Two solenoid valves sit on this block, behind a washer's front wall. One lets pumped liquid through to the washing head. The head's suction passes straight on to waste, and the other valve joins a drain to it.

Datum: midway between the head's two tubes, 3 mm behind the wall; x right, y back, z up.

- Tubes enter at x −13 (suction) and x 13 (filling).
- All fittings: M5, threads 4.5 long. Waste leaves upward; drain comes from the left, pressure from the right.
- Valves: 16 x 26 mm faces, ports 8 apart on the long axis, M3 screws at (−5.5, 10) and (5.5, −10) from the centre in x and z.
- Shelf below at z −18, with 3.4 mm holes at x ±10, y 5.
- Hinge arms swing past at x ±21, above z 3.

Liquids: buffer and 70% ethanol at 1 bar. Build rate: 1,500 a year.

Everything here is straight drilling from the six sides, so the block is milled from PVDF, which resists the liquids and takes threads well. A mould would save little on so small a piece.

The two valves stand upright side by side, 21 mm apart, on the rear face. That makes the block 38 mm wide, which passes between the hinge arms; the side fittings sit at z −8, below the arms' swing.

Each valve has one port at z 0, level with the head's tubes, and one at z −8, level with the side fittings. So every passage is a short blind hole that meets another 12 mm behind the front, and none needs a plug. The suction hole runs into the waste hole directly; waste from the head never crosses a valve.

All five fittings share one M5 thread, 7 mm deep, and one 4.2 mm drill. M3 threads in the rear and underside take valves and shelf.

The part in CadQuery (millimetres):

```python
"""Valve block. One valve lets the pump's liquid to the head. The head's suction passes straight to waste, and the other valve joins a drain to it."""

import cadquery as cq

TUBE_PITCH = 26
BARB_M = 5
BARB_TAP = 7
BARB_DRILL = 4.2
VALVE_PORT = 4
VALVE_HOLES = [(-5.5, -10), (5.5, 10)]
SCREW_TAP, SCREW_DRILL = 8.5, 10  # depths of the M3 holes: thread and drill
BLOCK_W = 38
BLOCK_D = 20
BLOCK_Z = (-18, 10)
BLOCK_VALVES, BLOCK_CROSS, BLOCK_SCREWS = (-10.5, 10.5), 12, [(-10, 5), (10, 5)]  # drain and dispense valve; depth at which the passages cross

# seen from outside each face
FRONT = cq.Workplane("XZ")
BACK = cq.Workplane("ZX", origin=(0, BLOCK_D, 0))
LEFT = cq.Workplane("ZY", origin=(-BLOCK_W / 2, 0, 0))
RIGHT = cq.Workplane("YZ", origin=(BLOCK_W / 2, 0, 0))
TOP = cq.Workplane("XY", origin=(0, 0, BLOCK_Z[1]))
BOTTOM = cq.Workplane("YX", origin=(0, 0, BLOCK_Z[0]))


def barb_seats(body, face, points, depth):
    return body.copyWorkplane(face).pushPoints(points).cboreHole(BARB_DRILL, BARB_M, BARB_TAP, depth)


def screw_seats(body, face, points):
    return body.copyWorkplane(face).pushPoints(points).cboreHole(2.5, 3, SCREW_TAP, SCREW_DRILL)


BLOCK_VALVE_PORTS = [(z, x) for x in BLOCK_VALVES for z in (0, -2 * VALVE_PORT)]
BLOCK_VALVE_SCREWS = [(-VALVE_PORT - v, x + u) for x in BLOCK_VALVES for u, v in VALVE_HOLES]

body = cq.Workplane("XY", origin=(0, BLOCK_D / 2, BLOCK_Z[0])).box(
    BLOCK_W, BLOCK_D, BLOCK_Z[1] - BLOCK_Z[0], centered=(True, True, False)
)

# suction and dispense
body = barb_seats(body, FRONT, [(-TUBE_PITCH / 2, 0), (TUBE_PITCH / 2, 0)], BLOCK_CROSS + 1)
# drain
body = barb_seats(body, LEFT, [(-2 * VALVE_PORT, BLOCK_CROSS)], BLOCK_W / 2 + BLOCK_VALVES[0])
# pressure
body = barb_seats(body, RIGHT, [(BLOCK_CROSS, -2 * VALVE_PORT)], BLOCK_W / 2 - BLOCK_VALVES[1])
# waste
body = barb_seats(body, TOP, [(BLOCK_VALVES[0], BLOCK_CROSS)], BLOCK_Z[1])

body = body.copyWorkplane(BACK).pushPoints(BLOCK_VALVE_PORTS).hole(2.5, BLOCK_D / 2)
body = screw_seats(body, BACK, BLOCK_VALVE_SCREWS)
body = screw_seats(body, BOTTOM, [(y, x) for x, y in BLOCK_SCREWS])

result = body
```
